- Links a robot arm's shoulder roll module to the twist module below it.
- Datum: roll axis along Y (back positive); Z up; arm hanging.
- Roll module: output face at y = −36, 20 mm pilot, six M4 on a 32 mm circle, 4 mm dowels at x = ±16; 70 N m peak.
- Its fixed drum, 86 mm across, fills y = −35 to 36.
- Twist module: 80 mm across, back at z = −94, 20 mm pilot, four M4 threads on a 68 mm circle.
- Rear cheek: bolts on at y = 37, M4 at x = ±10, z = −89.
- Covers: M3 at x = 0, z = −44 and −72, on the front. Keep within y = −50 and x = ±34.
- A 6 mm lead leaves the roll axis at the front and goes to the plug on the twist module's side, near (−31, 31, −101). It must be free to twist; least bend radius 18 mm.
- 400 a year.

The fork reaches round a fixed drum from the roll output to the twist module. An angle milled from one block of 6061-T6 does that without a joint in the path of the 70 N m.

The front cheek is 9 mm thick, which sinks the M4 heads 4.5 mm and leaves as much under them. The cross plate is 10 mm thick and starts 84 mm below the axis, clear of the drum. It takes countersunk screws for the twist module and has M4 threads in its rear edge for the other cheek.

The lead lies in a groove 6.2 mm wide and 5 mm deep in the cheek's front, with 18 mm bends. It passes inside by a window between z = −51 and −68. At the window the cheek is 43 mm wide, and 70 N m gives about 32 MPa there, against a yield of 240 MPa.

The part in FreeCAD (millimetres):

```python
"""Shoulder fork. Front cheek and cross plate of the upper arm; the twist module hangs under the plate.
The arm's lead lies loose in the cheek's groove, under the cover, so that it can twist."""

import math
import FreeCAD as App
import Part
from FreeCAD import Vector

SLIP = 0.04
LEAD = 0.5
PITCH = {2: 0.4, 2.5: 0.45, 3: 0.5, 4: 0.7, 5: 0.8, 6: 1.0, 8: 1.25}
CLEARANCE = {2: 2.4, 2.5: 2.9, 3: 3.4, 4: 4.5, 5: 5.5, 6: 6.6}  # ISO 273 medium
COUNTERBORE = {2: 4.2, 3: 6, 4: 8, 5: 9.5, 6: 11}
ARM_D = 6
CABLE_BEND = 3  # the least radius of a lead's bend, in diameters
BIG_OUT, BIG_BACK, BIG_PILOT = (4, 32, 6), (4, 68), 20
BIG_DOWELS, BIG_DOWEL_D, DOWEL_IN = [(-16, 0), (16, 0)], 4, 5
ARM_FACE = 36
IDLER_IN = 37
CHEEK_OUT = 45
CHEEK_R = 28
LEAD_GROOVE = ARM_D + 0.2
# The way out passes between two screws, then through a window to the inside
WAY_OUT_ANGLE, WAY_OUT_CORNER, WAY_OUT_DEPTH, WAY_OUT_WINDOW = -120, 24, 5, (-54, -65)
TWIST_TOP = -94
TWIST_PLATE = 10
SHOULDER_TIES = [(-10, -89), (10, -89)]
UPPER_COVER_SCREWS = [(0, -44), (0, -72)]
Y = Vector(0, 1, 0)
Z = Vector(0, 0, 1)


def polar(r, angle):
    return r * math.cos(math.radians(angle)), r * math.sin(math.radians(angle))


def circle_of(pcd, count):
    """A bolt circle that straddles the first axis."""
    return [polar(pcd / 2, 180 / count + 360 * k / count) for k in range(count)]


def spots(way, at, points=((0, 0),)):
    """Places on the face that looks along an axis, at that coordinate; points are the other two coordinates."""
    return [(Vector(u, at, v) if way.y else Vector(u, v, at), way) for u, v in points]


def box(x, y, z):
    """A block between two values on each axis."""
    return Part.makeBox(x[1] - x[0], y[1] - y[0], z[1] - z[0], Vector(x[0], y[0], z[0]))


def wrap(y, *wheels):
    """The outline, in (x, z), of a belt laid anticlockwise round (u, v, radius); a negative radius is a hollow."""
    runs = []
    for (u0, v0, r0), (u1, v1, r1) in zip(wheels, wheels[1:] + wheels[:1]):
        runs.append(math.atan2(v1 - v0, u1 - u0) - math.pi / 2 - math.asin((r1 - r0) / math.hypot(u1 - u0, v1 - v0)))
    arcs = []
    for (u, v, r), a, b in zip(wheels, runs[-1:] + runs[:-1], runs):
        sweep = (b - a) % math.tau if r >= 0 else -((a - b) % math.tau)
        arcs.append([Vector(u + r * math.cos(t), y, v + r * math.sin(t)) for t in (a, a + sweep / 2, a + sweep)])
    return join_arcs(arcs)


def join_arcs(arcs):
    edges = []
    for (start, middle, end), following in zip(arcs, arcs[1:] + arcs[:1]):
        if (end - start).Length > 1e-6:
            edges.append(Part.Arc(start, middle, end).toShape())
        if (following[0] - end).Length > 1e-6:
            edges.append(Part.LineSegment(end, following[0]).toShape())
    return Part.Face(Part.Wire(edges))


def turned(profile, places):
    """Round tools that follow a profile of (radius, depth) down from each place."""
    tools = []
    for origin, way in places:
        for (r0, d0), (r1, d1) in zip(profile, profile[1:]):
            start = origin - way * d0
            if d1 == d0:
                continue
            if r0 == r1:
                tools.append(Part.makeCylinder(r0, d1 - d0, start, -way))
            else:
                tools.append(Part.makeCone(r0, r1, d1 - d0, start, -way))
    return tools


def bores(places, d, depth, lead=0):
    mouth = [(d / 2 + lead, 0), (d / 2, lead)] if lead else [(d / 2, 0)]
    return turned([*mouth, (d / 2, depth)], places)


def taps(places, m, depth):
    """Blind tapped holes, drilled two pitches deeper than the thread."""
    core, end = (m - PITCH[m]) / 2, depth + 2 * PITCH[m]
    return turned([(m / 2, 0), (m / 2, depth), (core, depth), (core, end)], places)


def counterbores(places, m, depth, sink):
    r, head = CLEARANCE[m] / 2, COUNTERBORE[m] / 2
    return turned([(head, 0), (head, sink), (r, sink), (r, depth)], places)


def countersinks(places, m, depth):
    r, head = CLEARANCE[m] / 2, 1.12 * m  # ISO 10642
    return turned([(head, 0), (r, head - r), (r, depth)], places)


def dowel_holes(way, face, play=SLIP):
    """For the two dowels that carry a big module's torque."""
    return bores(spots(way, face, BIG_DOWELS), BIG_DOWEL_D + play, DOWEL_IN + 1)


def seat_module(way, face, plate):
    """Pilot bore and countersunk holes for a module that stands with its back on a face that looks this way."""
    far = face - plate * (way.x + way.y + way.z)
    holes = bores(spots(way, face), BIG_PILOT, plate, LEAD)
    return holes + countersinks(spots(-way, far, circle_of(BIG_BACK[1], 4)), BIG_BACK[0], plate)


def drive_cheek_holes(way):
    holes = bores(spots(way, -ARM_FACE), BIG_PILOT, CHEEK_OUT - ARM_FACE, LEAD)
    holes += counterbores(spots(-way, -CHEEK_OUT, circle_of(*BIG_OUT[1:])), 4, CHEEK_OUT - ARM_FACE, 4.5)
    return holes + dowel_holes(way, -ARM_FACE)


def shoulder_cheek():
    return wrap(-CHEEK_OUT, (0, 0, CHEEK_R), (-18, TWIST_TOP, 0), (18, TWIST_TOP, 0))


def lead_groove():
    """The outline of the groove for the arm's lead, with its bend."""
    x, z = polar(WAY_OUT_CORNER, WAY_OUT_ANGLE)
    half, bend = LEAD_GROOVE / 2, CABLE_BEND * ARM_D
    turn = math.radians(-90 - WAY_OUT_ANGLE)
    u, v = x + bend, z - bend * math.tan(turn / 2)
    return wrap(-CHEEK_OUT, (0, 0, half), (u, v, bend + half), (x, WAY_OUT_WINDOW[1], half), (u, v, half - bend))


def lead_window():
    x = polar(WAY_OUT_CORNER, WAY_OUT_ANGLE)[0]
    return wrap(-CHEEK_OUT, *[(x, z, LEAD_GROOVE / 2) for z in WAY_OUT_WINDOW])


fork = shoulder_cheek().extrude(Y * (CHEEK_OUT - ARM_FACE))
fork = fork.fuse(box((-30, 30), (-ARM_FACE, IDLER_IN), (TWIST_TOP, TWIST_TOP + TWIST_PLATE))).removeSplitter()

holes = drive_cheek_holes(Y)
holes += seat_module(-Z, TWIST_TOP, TWIST_PLATE)
holes += taps(spots(Y, IDLER_IN, SHOULDER_TIES), 4, 10)
holes += bores(spots(-Y, -CHEEK_OUT, UPPER_COVER_SCREWS), 3, CHEEK_OUT - ARM_FACE)
fork = fork.cut(holes)

fork = fork.cut(lead_groove().extrude(Y * WAY_OUT_DEPTH))
fork = fork.cut(lead_window().extrude(Y * (CHEEK_OUT - ARM_FACE)))

result = fork.removeSplitter()
Part.show(result)
```
